Two of these rails, 482.6 mm apart inside, carry the roller bed of an indoor belt conveyor; each bears 0.89 N/mm of goods and bed over up to 1886 mm between stands. From mid-length, the roller axis and the rail's inner face, it holds 11.11 mm hexagon axles, corners up, every 152.4 mm from -1409.7 to +1485.9, possibly closer later; crossbraces on M10 pairs 76.2 mm apart, centred at ±459 and ±1337, 62 mm down; and, 87 mm down and 22.2 mm outward, M10 bolts at 25.4, 76.2, -76.2, -228.6, ±1295.4 and ±1447.8 for return roller, stand and end frames. Axle ends, standing 28.7 mm out, are pressed in from outside, the belt passes 24 mm above the axis, 4.76 mm end plates complete a length of 3048 mm, everything else weighs 195 kg of the 250 kg allowed, and 600 are needed yearly.

The rail must hold rollers at an exact pitch, span 1886 mm and stay light. It is a channel of S235 sheet, 105 × 41.3 × 2.66 mm, laser-cut, bent and powder coated. A pair weighs about 22 kg; hot-rolled 100 mm channel at 10.6 kg/m would weigh 64 kg and take the conveyor to 259 kg.

Bending across a hexagon hole is 0.89 × 1886² / 8 / 13,100 = 30 MPa. The local stress at the holes nearest the tail isn't settled by hand, so the first frame is to be proof-loaded.

The flanges point outward, so the axle ends lie between them, within a finger's reach. The 79 hexagon holes, 11.5 mm across flats, repeat every 38.1 mm, which allows closer rollers. They sit 18 mm below the top, clear of the bend, and the rollers stand 6 mm proud. All holes are symmetrical about mid-length, so one part fits both sides. The length of 3038.5 mm leaves room for the end plates.

The part in FreeCAD (millimetres):

```python
"""Side channel.

The origin lies at mid-length and mid-depth, on the web's inner face, 34.5 mm below the roller axis; y is up, z points outward.
"""

import math

import FreeCAD as App
import Part
from FreeCAD import Vector

GA12 = 2.66
PLATE_THIN = 4.76
SIDES = NEAR, FAR = -1, 1
BOLT_HOLE = 11
BED_END = 1524
FLANGE = 41.3
GAUGE = 22.2  # line of the flange holes, from the web's inner face
TOP, DEPTH = 798, 105
BED_MID = TOP - DEPTH / 2
HEX_PITCH, HEX_HOLES, HEX_HOLE = 38.1, 79, 11.5  # roller frame, for 7/16 in hexagon axles
KNEE_BOLTS = (BED_END - 228.6, BED_END - 76.2)
FLANGE_HOLES = (25.4, 76.2, 228.6, 381, 438, 1086, 1143, 1244.6, *KNEE_BOLTS)  # each way from the middle
CHANNEL_LENGTH = 2 * (BED_END - PLATE_THIN)
BRACE_XS, BRACE_Z, BRACE_PITCH = (-1337, -459, 459, 1337), 718, 76.2
ROLLER_Z = TOP - 18


def channel(length, width, reach):
    """A 12 gauge channel along x, its web on z = 0."""
    x, y, t = -length / 2, width / 2, GA12
    r = 2 * t  # outer bend radius
    c = y - r  # bend centres, each way from the middle

    def bend(s, radius):
        d = radius * math.sqrt(0.5)
        return Part.Arc(
            Vector(x, s * c, r - radius),
            Vector(x, s * (c + d), r - d),
            Vector(x, s * (c + radius), r),
        ).toShape()

    def leg(s):
        points = [(y, r), (y, reach), (y - t, reach), (y - t, r)]
        return Part.makePolygon([Vector(x, s * py, pz) for py, pz in points]).Edges

    edges = [
        Part.makeLine(Vector(x, -c, 0), Vector(x, c, 0)),
        bend(FAR, r),
        *leg(FAR),
        bend(FAR, t),
        Part.makeLine(Vector(x, c, t), Vector(x, -c, t)),
        bend(NEAR, t),
        *reversed(leg(NEAR)),
        bend(NEAR, r),
    ]
    return Part.Face(Part.Wire(edges)).extrude(Vector(length, 0, 0))


def hexagon(x, y):
    """A hexagonal cutter through the web, with flats facing along x."""
    radius = HEX_HOLE / 2 / math.cos(math.radians(30))
    angles = [math.radians(30 + 60 * i) for i in range(6)]
    points = [Vector(x + radius * math.cos(a), y + radius * math.sin(a), 0) for a in angles]
    return Part.Face(Part.makePolygon(points + points[:1])).extrude(Vector(0, 0, GA12))


holes = [hexagon((i - (HEX_HOLES - 1) / 2) * HEX_PITCH, ROLLER_Z - BED_MID) for i in range(HEX_HOLES)]
for x in BRACE_XS:
    for s in SIDES:
        base = Vector(x + s * BRACE_PITCH / 2, BRACE_Z - BED_MID, 0)
        holes.append(Part.makeCylinder(BOLT_HOLE / 2, GA12, base))
for x in FLANGE_HOLES:
    for s in SIDES:
        base = Vector(s * x, -DEPTH / 2, GAUGE)
        holes.append(Part.makeCylinder(BOLT_HOLE / 2, GA12, base, Vector(0, 1, 0)))

side = channel(CHANNEL_LENGTH, DEPTH, FLANGE).cut(holes)

result = side
Part.show(result)
```
